Behind a robot's left shoulder, a cover must hide the roll actuator, which is 70 mm across and reaches 35 mm behind the shoulder's centre, and run down to the arm's twisting seam 133 mm below, where the next cover is about 77 mm across. It is carried only by the matching front cover, which offers two 7.5 mm bosses at the middle plane, 33 mm to either side and 64.5 mm below centre, for 2.9 mm thread-forming screws. The arm rolls from −10° to 150° about the fore-and-aft axis past a hub 30 mm wide that comes from the torso; the hub doesn't roll, but swings forward and back with the arm. The torso's side lies 44 mm inward of centre and has a round opening of 69 mm about the hub. The range is the joint's own, and the controller keeps the arm off the torso; expect only light knocks, and plan for 50 a year.

The hub decides the shape. As the arm rises, the hub travels from the inner side over the top of the cover, so I leave a slot that is half of a 33 mm gap, 1.5 mm clear of the hub. It starts 17 mm below centre and is open upward. The inner side is cut away from the top down to the armpit, where hub and torso come close. The top stands 46 mm above centre, so with the arm level it dips 2 mm into the torso's opening. Below the armpit the cover still reaches 42.5 mm inward: a hanging arm would touch the torso at about 1.4° inward, and the controller must stop it before that.

What remains is a curved shell with a 2 mm wall, bulging to 49 mm behind centre to clear the actuator and its plugs, and ending 0.5 mm above the seam so that the arm can twist.

The screws go in from behind, at the bottom of deep wells: tubes of 9.5 mm with a 6.5 mm bore, running from the skin to the middle plane. They leave only two small holes in the back.

I print it in PA12 powder and paint it. The shell closes inward toward the top and needs no draft, and 50 a year doesn't call for a mould.

CAD program (CadQuery, mm):

```python
"""Left shoulder rear."""

import math
import cadquery as cq

TWIST_DROP = 133
THIN_WALL = 2
SEAM = 0.2
SHOULDER_ROWS = [(-138, 38, -38, 38, 2), (-115, 39, -40, 40, 2), (-85, 41, -45, 43, 2.2), (-52, 43, -51, 47, 2.6), (-20, 45, -52, 49, 3.2), (0, 45, -52, 49, 3.3),
                 (20, 41, -51, 47, 3.1), (35, 30, -45, 41, 2.9), (43, 17, -33, 30, 2.6), (46, 6, -18, 17, 2.2)]


def polar(radius, degrees):
    return radius * math.cos(math.radians(degrees)), radius * math.sin(math.radians(degrees))


def circle_of(diameter, count, start=0):
    return [polar(diameter / 2, start + 360 * k / count) for k in range(count)]


def evened(rows, count):
    """Rows at even steps, on curves that pass through the given ones without overshooting them."""
    steps = [math.hypot(b[0] - a[0], max(abs(v - u) for u, v in zip(a[1:4], b[1:4]))) for a, b in zip(rows, rows[1:])]
    rates = [[(v - u) / h for u, v in zip(a, b)] for a, b, h in zip(rows, rows[1:], steps)]
    slopes = [rates[0], *([2 * p * q / (p + q) if p * q > 0 else 0 for p, q in zip(a, b)] for a, b in zip(rates, rates[1:])), rates[-1]]
    out = []
    for i in range(count):
        s, k = i * sum(steps) / (count - 1), 0
        while k < len(steps) - 1 and s > steps[k]:
            s, k = s - steps[k], k + 1
        t, h = s / steps[k], steps[k]
        out.append([(1 + 2 * t) * (1 - t) ** 2 * a + t * (1 - t) ** 2 * h * p + t * t * (3 - 2 * t) * b + t * t * (t - 1) * h * q
                    for a, b, p, q in zip(rows[k], rows[k + 1], slopes[k], slopes[k + 1])])
    return out


def flowing(rows, wall=0, count=18, points=24):
    """A smooth body along Z through rows (z, half width, front, back, fullness); with a wall, the room inside it."""
    rows, wires = evened(rows, count), []
    for k, (z, half, front, back, n) in enumerate(rows):
        a, b = rows[max(k - 1, 0)], rows[min(k + 1, count - 1)]
        leans = [math.atan2(way * (b[i] - a[i]), b[0] - a[0]) for i, way in ((1, 1), (2, -1), (3, 1))]
        lift = wall * math.sin(max(leans, key=abs)) ** 3
        flank, fore, aft = ((wall - lift * math.sin(lean)) / math.cos(lean) for lean in leans)
        half, front, back, ring = half - flank, front + fore, back - aft, []
        for c, s in circle_of(2, points, 90):
            reach = (abs(c) ** n + abs(s) ** n) ** (-1 / n)
            ring.append(cq.Vector(half * c * reach, (front + back + (back - front) * s * reach) / 2, z + lift))
        edge = cq.Edge.makeSpline(ring, periodic=True, parameters=list(range(points + 1)))
        wires.append(cq.Wire.assembleEdges([edge]))
    return cq.Workplane(obj=cq.Solid.makeLoft(wires))


def shoulder_skin(wall=0):
    return flowing(SHOULDER_ROWS, wall, count=22)


CLEARANCE = 3.4
COUNTERBORE = 6.5
GRIP = 3  # the unthreaded length, up to the face under the head
WELL = 60  # the room bored above the seat


def rods(d, start, end, points):
    """Cylinders along Y from start to end, at points (x, z)."""
    return cq.Workplane("XZ", origin=(0, start, 0)).pushPoints(points).circle(d / 2).extrude(start - end)


HUB_W = 30
SHOULDER_HALF_SCREWS = [(-33, -64.5), (33, -64.5)]
ARMPIT = [(-33, 60), (-26, 10), (-24, -42), (-38, -60), (-70, -60), (-70, 60)]  # opening toward the torso: x, z

armpit = (
    cq.Workplane("XZ")
    .polyline(ARMPIT)
    .close()
    .extrude(70, both=True)
    .edges(cq.selectors.NearestToPointSelector((-26, 0, 10)))
    .fillet(30)
    .edges(cq.selectors.NearestToPointSelector((-24, 0, -42)))
    .fillet(20)
)

# the hub swings in this slot
hub_slot = (
    cq.Workplane("XY", origin=(0, 0, -17))
    .box(120, HUB_W + 3, 77, centered=(True, True, False))
    .edges("|X")
    .fillet(3)
)

# the rear half, above the open lower end
rear = cq.Workplane("XY", origin=(0, SEAM / 2, 0.5 - TWIST_DROP)).box(200, 100, 200, centered=(True, False, False))

cover = shoulder_skin().cut(shoulder_skin(THIN_WALL)).intersect(rear).cut(armpit).cut(hub_slot)

# bosses from the cover's wall to what it is screwed to
posts = rods(9.5, 0, GRIP + 90, SHOULDER_HALF_SCREWS).intersect(shoulder_skin(1))

# clearance holes and counterbores
result = (
    cover.union(posts)
    .cut(rods(CLEARANCE, -0.1, GRIP, SHOULDER_HALF_SCREWS))
    .cut(rods(COUNTERBORE, GRIP, GRIP + WELL, SHOULDER_HALF_SCREWS))
)
```
